- Bearing on which the hose tube of a pool cleaner turns, so that the hose does not wind up.
- Datum: the tube's axis, and the fixed ledge below at height 0.
- Ledge: flat from a radius of 16 to 23.4 mm, where a wall rises round it.
- Hose tube: flat foot from a radius of 16.8 to 23.1 mm, 3.2 mm high. A fixed nut begins at height 6 mm, and at least 0.5 mm of end play must remain.
- Inner pipe: radius 13.8 mm at most beside the washer, and 14.8 mm over the pips near its top, which the washer must pass when it is fitted; the gap round it carries suction and must stay open.
- Loads: up to 0.3 bar of suction inside, which draws the tube down, and 100 N when the hose is pushed on.
- Friction torque under suction: at most 0.1 N m.
- Runs wet, with some sand. 30,000 a year.

Torque decides the shape. If the tube bore on its whole foot, suction could act out to a radius of 23.1 mm: 50 N, which at a friction of 0.15 and a mean radius of 20 mm makes 0.15 N m. That is too much.

So the top has a narrow raised land, 0.5 mm high, ending at a radius of 18.3 mm. Suction then presses with 0.03 x π x 18.3² = 31.6 N, and the torque is 31.6 x 0.15 x 17.5 = 83 N mm, or 0.083 N m.

The land meets the tube's foot over 165 mm², so a 100 N push gives 0.6 MPa, little for HDPE. That material runs wet without grease.

Below, the washer lies flat on the ledge. Its 46.2 mm rim is centred by the surrounding wall, and its 32.6 mm bore leaves the suction gap open. At 2 mm thick it leaves 6 - 3.2 - 2 = 0.8 mm of end play. It is a simple two-plate moulding, gated on the rim.

CAD program (FreeCAD, mm):

```python
"""Thrust washer. Z runs up the tube's axis; the ledge's face, height 0 in the brief, is at z = 160."""

import FreeCAD as App
import Part
from FreeCAD import Vector

LEDGE_Z = (157.6, 160)
WASHER_R, WASHER_T, WASHER_BORE_R, WASHER_LAND_R, WASHER_LAND_H = 23.1, 2, 16.3, 18.3, 0.5


def profile(points):
    """A closed outline on the XZ plane."""
    corners = [Vector(x, 0, z) for x, z in points]
    return Part.Face(Part.makePolygon(corners + corners[:1]))


def make_thrust_washer():
    low, top = LEDGE_Z[1], LEDGE_Z[1] + WASHER_T
    # The wide face lies on the body's ledge, and the bore there centres its rim; the outer tube turns on a narrow land close to the axis
    washer = profile([(WASHER_BORE_R, low), (WASHER_R - 0.3, low), (WASHER_R, low + 0.3), (WASHER_R, top - WASHER_LAND_H),
                      (WASHER_LAND_R + WASHER_LAND_H, top - WASHER_LAND_H), (WASHER_LAND_R, top), (WASHER_BORE_R, top)])
    return washer.revolve(Vector(0, 0, 0), Vector(0, 0, 1), 360)


result = make_thrust_washer()
Part.show(result)
```
